A duct robot's track wheel hangs outside its hull on a short driven axle. Positions are in mm outwards from the robot's middle plane.
- Two bearings, bore 12, at 42 to 50 and 77 to 85. A shoulder against their inner rings may be 16 across.
- Between them a chain sprocket, hub from 50.2 to 74, bore 12, with a keyway 4 wide and 1.8 deep.
- Outside, a loose sleeve from 85 to 99, then the wheel's hub from 99 to 115, bore 12, same keyway. Both must slide on by hand.
- A cap with an M5 screw holds the wheel from the end, and must press on the hub.
- Torque 10.5 N m, both ways; radial load 400 N at 114; chain pull 410 N at 60.5.
- The outer end works in duct dust and damp stores, without paint.
- Quantity: 120 a year.

Bending decides the diameter. The wheel's 400 N acts 33 mm outside the outer bearing's centre: 13.2 N m on a 12 mm section gives 78 MPa. With 31 MPa of torsion that makes about 95 MPa combined, which stainless 303 carries easily. It also turns well and needs no coating on the bearing seats.

I turn it from bar, 73.5 mm long, from 41 to 114.5. A collar 16 mm across and 3 mm wide, from 74 to 77, separates sprocket and outer bearing and takes the side load. From 85 outwards the diameter drops by 0.03 mm, so sleeve and wheel slide on. The end stops 0.5 mm inside the wheel's hub, so the cap pinches the hub and not the axle.

Two keyways, 4 mm wide, 2.5 deep and 12 long, are milled in line. The M5 thread runs 14 mm deep under the outer one and leaves only 1 mm there. That is the axle's thinnest place.

CAD program (FreeCAD, mm):

```python
"""Axle. z counts from the robot's middle plane."""

import FreeCAD as App
import Part
from FreeCAD import Vector

LEAD = 0.4  # lead-in chamfer of seats and shaft ends
SLIP = 0.03  # what a sliding or running fit takes off the shaft
PRESS = 0.02  # what a press fit adds to it
PITCH = {3: 0.5, 4: 0.7, 5: 0.8, 6: 1, 12: 1.75}  # ISO 261 coarse threads
BEARING_BORE = 12
BEARING_W = 8
COLLAR_D = 16  # against a 6001's inner ring
KEY_W = 4
KEY_SUNK = 2.5
KEY_SEAT = KEY_W - PRESS  # P9: a bared key stays in its shaft
BODY_HALF = 70
BOSS_DEEP = 7
BULKHEAD_X = 40
COLLAR_L = 3  # of an axle
COLLAR_X = BODY_HALF + BOSS_DEEP - COLLAR_L
TRACK_OUT, TRACK_W = 130, 32
TRACK_X = TRACK_OUT - TRACK_W / 2
WHEEL_W = 30
WHEEL_X = TRACK_X - WHEEL_W / 2
DISH_DEEP = 14
HUB_OUT = WHEEL_X + WHEEL_W - DISH_DEEP
AXLE_FROM, AXLE_TO, AXLE_THREAD = BULKHEAD_X + 1, HUB_OUT - 0.5, 14
AXLE_KEYS, KEY_L = (63, 107), 12
SLEEVE_X = BODY_HALF + BOSS_DEEP + BEARING_W


def drilled(z, d, depth):
    return Part.makeCylinder(d / 2, depth, Vector(0, 0, z - depth))


def tapped(z, m, depth):
    """A blind thread is drilled three pitches deeper."""
    return drilled(z, m, depth).fuse(drilled(z, m - PITCH[m], depth + 3 * PITCH[m]))


def turned(*corners):
    """Revolves a half section about z. A corner is (diameter, z), or (diameter, z, chamfer)."""
    points = [Vector(c[0] / 2, 0, c[1]) for c in corners]
    outline = []
    for k, (c, p) in enumerate(zip(corners, points)):
        if len(c) == 3:
            for q in (points[k - 1], points[(k + 1) % len(points)]):
                way = q - p
                outline.append(p + way * (c[2] / way.Length))
        else:
            outline.append(p)
    half = Part.Face(Part.makePolygon(outline + [outline[0]]))
    return half.revolve(Vector(0, 0, 0), Vector(0, 0, 1), 360)


def shaft_keyway(z, length):
    x = BEARING_BORE / 2 - KEY_SUNK
    r = KEY_SEAT / 2
    low, high = z - length / 2, z + length / 2
    a, b = Vector(x, r, low + r), Vector(x, r, high - r)
    c, d = Vector(x, -r, high - r), Vector(x, -r, low + r)
    way = Part.Wire([
        Part.LineSegment(a, b).toShape(),
        Part.Arc(b, Vector(x, 0, high), c).toShape(),
        Part.LineSegment(c, d).toShape(),
        Part.Arc(d, Vector(x, 0, low), a).toShape(),
    ])
    return Part.Face(way).extrude(Vector(BEARING_BORE, 0, 0))


collar_to = COLLAR_X + COLLAR_L
axle = turned((0, AXLE_FROM), (BEARING_BORE, AXLE_FROM, LEAD), (BEARING_BORE, COLLAR_X), (COLLAR_D, COLLAR_X, LEAD), (COLLAR_D, collar_to, LEAD), (BEARING_BORE, collar_to),
              (BEARING_BORE, SLEEVE_X), (BEARING_BORE - SLIP, SLEEVE_X), (BEARING_BORE - SLIP, AXLE_TO, LEAD), (0, AXLE_TO))
axle = axle.cut(tapped(AXLE_TO, 5, AXLE_THREAD))
for z in AXLE_KEYS:
    axle = axle.cut(shaft_keyway(z, KEY_L))

result = axle.removeSplitter()
Part.show(result)
```
